Please design the dark insert that runs along the top of a robot's two-part thigh and wraps the head of its knee servo.

Origin at the lift axis, on the thigh's seam plane; x along the level root, y up.
- The thigh's top is at y = 13.2 along the root, then curves up to a 54 degree slope. It has a slot 12.2 mm wide there, which begins at x = 10.5.
- The lift servo's case reaches y = 10 beneath the slot.
- Knee servo: 12 mm wide, 17 mm high, round about its axis at (74, 51). The thigh's shells stop 9 mm before that axis. The knee fork's cheeks stand 21.2 mm apart.
- Two 5 mm posts cross the seam at (42.7, 6.6) and (53.0, 20.3). Round each, one shell's boss stops 0.8 mm from the seam.

If power fails, the hip's stop lands on the slot's cover about 12.8 mm from the lift axis, with a moment of 0.81 N m. The stop's flat underside then stands 0.2 mm above the shells at the slot's end. 18,000 a year, dry use.

The stop load decides the material: 0.81 N m / 12.8 mm = 63 N on a thin strip. I use PA6-GF30, injection moulded.

The strip is 12 mm wide and 2.1 mm thick, and lies 0.1 mm below the thigh's top. Under the stop a plain strip has 1 mm of room above the servo's case, but it never gets there. After about 0.4 mm, when the thigh has turned 1.8 degrees further, the stop meets the shells at the slot's end. It presses on their thin edge only 6 mm from the lift axis, with up to 0.81 N m / 6 mm = 135 N. So the strip has a foot under the stop, 0.9 mm deep and 11.6 mm wide, from x = 11.5 to 15. It rests on the case after 0.1 mm, and the case carries the load. The stop is then still 0.2 - 6 x 0.1 / 12.8 = 0.15 mm clear of the shells. The thigh turns about 0.5 degrees further for that, and I ask the hull's designer to leave room for it.

At the knee the strip grows into a U-shaped strap round the servo's head, open toward its tail, 8.8 mm in radius and 20.4 mm high, so it passes between the fork's cheeks. Its wall is about 2.7 mm at mid height and thins toward both ends, because inside and outside are drafted.

Two lugs on a 1.6 mm web fit over the posts with 5.2 mm holes, and the shell's bosses close on them, so the insert needs no screws of its own. It is symmetric about the seam plane, where the mould parts.

The part in FreeCAD (millimetres):

```python
"""Thigh spine. The dark strip on the thigh, with the knuckle that straps the knee servo."""

import math
import FreeCAD as App
import Part
from FreeCAD import Vector

DRAFT = 1  # degrees, on moulded ribs, posts and walls, where no other is given
GAP = 0.1  # round a part that lies in a pocket
SHUT_OFF = 4  # degrees, where the halves of a mould shut on each other
ROOT_L, ARM_L, ELBOW, ELBOW_R = 37, 63, 54, 24  # thigh: level root, rising arm, the angle and the radius between them
SLIM_SERVO = (31, 12, 17, (14, 20))
LIMB_DRAFT = 1.5
THIGH_ROWS = [(0, -13.2, 13.2, 12.2, 4.2, 4.2), (29, -13.2, 13.2, 12.2, 4.2, 4.2), (45, -12.5, 10.5, 12.1, 9, 7), (60, -12.8, 10, 11.7, 10, 7.5),
              (75, -11, 9.6, 10.8, 6.5, 5), (90, -8.6, 8.6, 10.3, 3.6, 3.6)]
LIMB_SPANS = (24.8, 47.4, 68)  # where one patch of the skin meets the next
STRIP_T, WEB_T = 2.2, 1.6  # the dark strip along each limb, and its web
STRIP = (11, 94, 6)  # from, to, half width
STOP_FOOT = (11.5, 15, 5.8, 0.9)  # under the hip's stop: from, to, half width, depth
KNUCKLE_R, KNUCKLE_L, KNUCKLE_HALF = 8.8, 9, 10.2
THIGH_SCREWS = [(44, -1), (61, -1)]  # along, across
BOSS_D = 5
WELL_BOSS_D = 7.2
Z_AXIS = Vector(0, 0, 1)
KNEE = Vector(ROOT_L + ARM_L * math.cos(math.radians(ELBOW)), ARM_L * math.sin(math.radians(ELBOW)), 0)
KNEE_FRAME = App.Placement(KNEE, App.Rotation(Z_AXIS, ELBOW))  # x along the rising arm
SLOPE = math.tan(math.radians(DRAFT))


def rounded_line(points):
    """A line through (x, y, corner radius)."""
    corners, edges = [Vector(p[0], p[1], 0) for p in points], []
    last = corners[0]
    for a, b, c, (_, _, r) in zip(corners, corners[1:], corners[2:], points[1:]):
        u, v = (a - b).normalize(), (c - b).normalize()
        half = u.getAngle(v) / 2
        back = r / math.tan(half)
        first, middle = b + u * back, b + (u + v).normalize() * (r / math.sin(half) - r)
        edges.append(Part.LineSegment(last, first).toShape())
        last = b + v * back
        edges.append(Part.Arc(first, middle, last).toShape())
    return [*edges, Part.LineSegment(last, corners[-1]).toShape()]


def row_at(rows, s):
    """The row at s, on curves that pass through the rows and never overshoot them."""
    s = min(max(s, rows[0][0]), rows[-1][0])
    rates = [[(v - u) / (b[0] - a[0]) for u, v in zip(a, b)] for a, b in zip(rows, rows[1:])]
    slopes = [rates[0], *([2 * p * q / (p + q) if p * q > 0 else 0 for p, q in zip(a, b)] for a, b in zip(rates, rates[1:])), rates[-1]]
    k = max(i for i, row in enumerate(rows[:-1]) if row[0] <= s)
    h = rows[k + 1][0] - rows[k][0]
    t = (s - rows[k][0]) / h
    return [(1 + 2 * t) * (1 - t) ** 2 * a + t * (1 - t) ** 2 * h * p + t * t * (3 - 2 * t) * b + t * t * (t - 1) * h * q
            for a, b, p, q in zip(rows[k], rows[k + 1], slopes[k], slopes[k + 1])][1:]


def along(s, across=0):
    """The frame at s on the thigh's centre line: x along it, y outward, z across the leg."""
    bend = math.radians(ELBOW)
    root = ROOT_L - ELBOW_R * math.tan(bend / 2)
    turn = min(max((s - root) / ELBOW_R, 0), bend)
    arm = max(s - root - ELBOW_R * bend, 0)
    point = Vector(min(s, root) + ELBOW_R * math.sin(turn) + arm * math.cos(turn),
                   ELBOW_R * (1 - math.cos(turn)) + arm * math.sin(turn), 0)
    frame = App.Placement(point, App.Rotation(Z_AXIS, math.degrees(turn)))
    return frame * App.Placement(Vector(0, across, 0), App.Rotation())


def half_section(y0, y1, h, r0, r1, below=0, draft=LIMB_DRAFT):
    """A limb's section on one side of its seam, drafted and rounded."""
    lean = math.tan(math.radians(draft))
    a, b = (y0 - lean * below, -below, 0), (y1 + lean * below, -below, 0)
    edges = rounded_line([a, (y0 + lean * h, h, r0), (y1 - lean * h, h, r1), b])
    edges.append(Part.LineSegment(Vector(*b), Vector(*a)).toShape())
    upright = App.Placement(Vector(), App.Rotation(Vector(0, 1, 0), Vector(0, 0, 1), Vector(1, 0, 0)))
    return Part.Wire(edges).transformed(upright.toMatrix())


def lofted(start, end, row, lean):
    """A half body through the sections row(s), span by span; its end faces lean in."""
    joints = [start, *LIMB_SPANS, end]

    def section(s):
        tilt = App.Rotation(Vector(0, 1, 0), {start: lean, end: -lean}.get(s, 0))
        return half_section(*row(s), below=1).transformed((along(s) * App.Placement(Vector(), tilt)).toMatrix())

    faces = [Part.Face(section(start)), Part.Face(section(end))]
    for a, b in zip(joints, joints[1:]):
        sections = [section(s) for s in (a, *[a + (b - a) * k / 4 for k in (1, 2, 3)], b)]
        faces += Part.makeLoft(sections, False, False, False, 8).Faces
    skin = Part.makeCompound(faces)
    skin.sewShape()
    # trimmed flat at the seam
    return Part.Solid(skin.Shells[0]).common(Part.makeBox(120, 120, 20, Vector(-10, -10, 0)))


def strip_half():
    start, end, half = STRIP
    edge = lambda s: row_at(THIGH_ROWS, s)[1]
    return lofted(start, end, lambda s: (edge(s) - STRIP_T, edge(s) - 0.1, half, 0.5, 0.8), SHUT_OFF)


def servo_outline(size, more=0, z=0):
    """A servo seen along its axis: round about the output, its tail toward -x."""
    r, tail = size[1] / 2 + more, size[1] / 2 - size[0] - more
    edges = rounded_line([(0, r, 0), (tail, r, 1), (tail, -r, 1), (0, -r, 0)])
    edges.append(Part.Arc(Vector(0, -r, 0), Vector(r, 0, 0), Vector(0, r, 0)).toShape())
    return Part.Wire(edges).translated(Vector(0, 0, z))


knuckle = Part.makeLoft([servo_outline((KNUCKLE_L + KNUCKLE_R - GAP, 2 * KNUCKLE_R), -inset, z)
                         for z, inset in ((0, 0), (KNUCKLE_HALF / 2, 0.4), (KNUCKLE_HALF, 1.6))], True, False, False, 8)
pocket = Part.makeLoft([servo_outline(SLIM_SERVO, GAP / 2 + z * SLOPE * 0.6, z) for z in (-1, 13)], True, True)
spine = knuckle.transformed(KNEE_FRAME.toMatrix()).fuse(strip_half())
spine = spine.cut(pocket.transformed(KNEE_FRAME.toMatrix()))

# foot that passes the stop's load to the lift servo's case
start, end, half, depth = STOP_FOOT
low = THIGH_ROWS[0][2] - STRIP_T - depth
high = low + depth + STRIP_T / 2
outlines = []
for z in (0, half):
    i = z * SLOPE
    outlines.append(Part.makePolygon([Vector(start + i, low + i, z), Vector(end - i, low + i, z), Vector(end - i, high - i, z),
                                      Vector(start + i, high - i, z), Vector(start + i, low + i, z)]))
spine = spine.fuse(Part.makeLoft(outlines, True, True))
spine = spine.fuse(spine.mirror(Vector(0, 0, 0), Z_AXIS))

# lugs on the two bosses
for s, across in THIGH_SCREWS:
    base = Vector(0, 0, -WEB_T / 2)
    length = row_at(THIGH_ROWS, s)[1] - across - 1.4
    lug = Part.makeCylinder(WELL_BOSS_D / 2 + 0.6, WEB_T, base)
    lug = lug.fuse(Part.makeBox(WELL_BOSS_D, length, WEB_T, Vector(-WELL_BOSS_D / 2, 0, -WEB_T / 2)))
    lug = lug.cut(Part.makeCylinder(BOSS_D / 2 + GAP, WEB_T, base))
    spine = spine.fuse(lug.transformed(along(s, across).toMatrix()))

result = spine.removeSplitter()
Part.show(result)
```
